Please design the lower hub plate of a folding six-rotor drone; 25 a year. Positions are (forward, sideways) in mm from the hub's centre, repeated in all four quadrants.

M3 screws pass at (16, 42) and (16, 97) for arm clamps, (75, 19) for the battery box, (95.4, 30.8) and (98.4, 25.6) for clips, (79, 68) and (79, 82) for the 1 kg payload. Leg brackets screw on from below, M3, at (8.5, 51) and (8.5, 77.5); an arm tube lies above, so no spanner gets in.

Folding arms turn on 5.95 mm bushes at (36.4, 21), with 2.1 mm between lug and flange. Each arm's M4 hand screw, pitch 0.7, collar 8 mm, moves from (66.0, 57.7) to (21.7, 65.8). Two turns must free it, and it must lock at both ends.

Leads pass within 24 mm of the centre. A landing puts 175 N on each leg, 174 mm out.

The bush leaves 2.1 mm, so in 2 mm sheet it turns freely, with 0.1 mm to spare. I choose aluminium 6061-T6, laser cut, because nearly everything here is a flat outline with holes. The close holes are then drilled in a jig.

The hand screw stays 47.2 mm from the pivot, so it runs in an arc slot 4.5 mm wide over 57 degrees. At each end a seat of 8.6 mm is milled 0.8 mm into the underside for the collar. Two turns back the screw out 1.4 mm, which clears the seat, and 1.2 mm of plate remains above it.

The leg brackets get 4.2 mm holes for self-clinching nuts. These sit on the upper face, so the legs' pull draws them into the plate and nobody has to hold them.

The centre hole is 54 mm, which leaves room for a rubber edge trim round the leads. The outline is 208 mm each way and reaches out to the payload's screws. Four windows are cut between the arms, and the arc slots run through them.

The part in CadQuery (millimetres):

```python
"""Bottom plate. Each arm's lock screw runs in a slot about its pivot; its collar drops into a seat at either end."""

import math
import cadquery as cq

M3_CLEAR = 3.4
CLINCH_HOLE = 4.2
ROTORS = {1: (270, -1, 2), 2: (90, 1, 34), 3: (30, -1, 61), 4: (210, 1, 140), 5: (330, 1, 113), 6: (150, -1, 26)}
FOLDING = {3: 1, 4: 1, 5: -1, 6: -1}  # the way each folding arm turns: 1 anticlockwise from above, -1 clockwise; arms 1 and 2 are fixed
FOLD_ANGLE = 57
PLATE_T = 2
PLATE_END = [(99, 20, 3), (104, 25, 2), (104, 35, 3), (88, 58, 5)]
BOTTOM_OUTLINE = [*PLATE_END, (88, 84, 4), (80, 90, 4), (60, 80, 5), (27, 98, 3), (22, 104, 2)]
CENTRE_HOLE_D = 54
SIDE_WINDOW = [(39, 54, 2), (54, 65, 2), (33, 79, 2), (24, 73, 2)]
EAR_X, EAR_YS = 79, (68, 82)
CLAMP_BOLTS = 32
CLAMP_RS = (42, 97)
PIVOT_R = 42
BUSH_HOLE = 6
LOCK_EAR = (44, 17)
LOCK_SLOT_W, LOCK_SEAT_D, LOCK_SEAT_H = 4.5, 8.6, 0.8  # in the bottom plate
CLIP_R = 98
CLIP_SCREWS = (21, 27)
LEG_Y = 97
FOOT_SCREW_X, FOOT_SCREW_YS = 8.5, (-46, -19.5)
BOX_SCREWS = (75, 19)


def turned(x, y, angle):
    """The point (x, y) turned anticlockwise about the origin."""
    c, s = math.cos(math.radians(angle)), math.sin(math.radians(angle))
    return x * c - y * s, x * s + y * c


def fourfold(x, y):
    return [(x, y), (-x, y), (-x, -y), (x, -y)]


def both_sides(half):
    """Corners on the +y side, completed by their mirror images."""
    return [*half, *[(x, -y, r) for x, y, r in reversed(half)]]


def all_round(quarter):
    return both_sides([*quarter, *[(-x, y, r) for x, y, r in reversed(quarter)]])


def outline(corners):
    """A plate through corners (x, y, radius), each rounded by its radius."""
    body = cq.Workplane("XY").polyline([(x, y) for x, y, _ in corners]).close().extrude(PLATE_T)
    for x, y, radius in corners:
        body = body.edges(cq.selectors.NearestToPointSelector((x, y, PLATE_T / 2))).fillet(radius)
    return body


PIVOTS = fourfold(*turned(PIVOT_R, 0, 30))
LOCK_SEATS = [p for fold in (0, FOLD_ANGLE) for p in fourfold(*(a + b for a, b in zip(PIVOTS[0], turned(*LOCK_EAR, 30 + fold))))]  # arms open, then folded
BOX_POSTS = fourfold(*BOX_SCREWS)
CLIP_HOLES = [turned(CLIP_R, -sense * y, ROTORS[n][0]) for n, sense in FOLDING.items() for y in CLIP_SCREWS]
CLAMP_HOLES = [p for r in CLAMP_RS for p in fourfold(CLAMP_BOLTS / 2, r)]
FOOT_HOLES = [p for y in FOOT_SCREW_YS for p in fourfold(FOOT_SCREW_X, LEG_Y + y)]
EAR_HOLES = [p for y in EAR_YS for p in fourfold(EAR_X, y)]

plate = outline(all_round(BOTTOM_OUTLINE))
plate = plate.cut(cq.Workplane("XY").circle(CENTRE_HOLE_D / 2).extrude(PLATE_T))
for sx, sy in fourfold(1, 1):
    plate = plate.cut(outline([(sx * x, sy * y, r) for x, y, r in SIDE_WINDOW]))
for d, spots in (
    (M3_CLEAR, [*BOX_POSTS, *CLIP_HOLES, *CLAMP_HOLES, *EAR_HOLES]),
    (CLINCH_HOLE, FOOT_HOLES),
    (BUSH_HOLE, PIVOTS),
):
    plate = plate.cut(cq.Workplane("XY").pushPoints(spots).circle(d / 2).extrude(PLATE_T))

reach, bearing = math.hypot(*LOCK_EAR), 30 + math.degrees(math.atan2(LOCK_EAR[1], LOCK_EAR[0]))
inner, outer = reach - LOCK_SLOT_W / 2, reach + LOCK_SLOT_W / 2
middle, folded = bearing + FOLD_ANGLE / 2, bearing + FOLD_ANGLE
slots = (
    cq.Workplane("XY", origin=(*PIVOTS[0], 0))
    .moveTo(*turned(outer, 0, bearing))
    .threePointArc(turned(outer, 0, middle), turned(outer, 0, folded))
    .threePointArc(turned(reach, LOCK_SLOT_W / 2, folded), turned(inner, 0, folded))
    .threePointArc(turned(inner, 0, middle), turned(inner, 0, bearing))
    .threePointArc(turned(reach, -LOCK_SLOT_W / 2, bearing), turned(outer, 0, bearing))
    .close()
    .extrude(PLATE_T, both=True)
    .mirror("YZ", (0, 0, 0), union=True)
    .mirror("XZ", (0, 0, 0), union=True)
)
seats = cq.Workplane("XY").pushPoints(LOCK_SEATS).circle(LOCK_SEAT_D / 2).extrude(LOCK_SEAT_H)

result = plate.cut(slots).cut(seats)
```
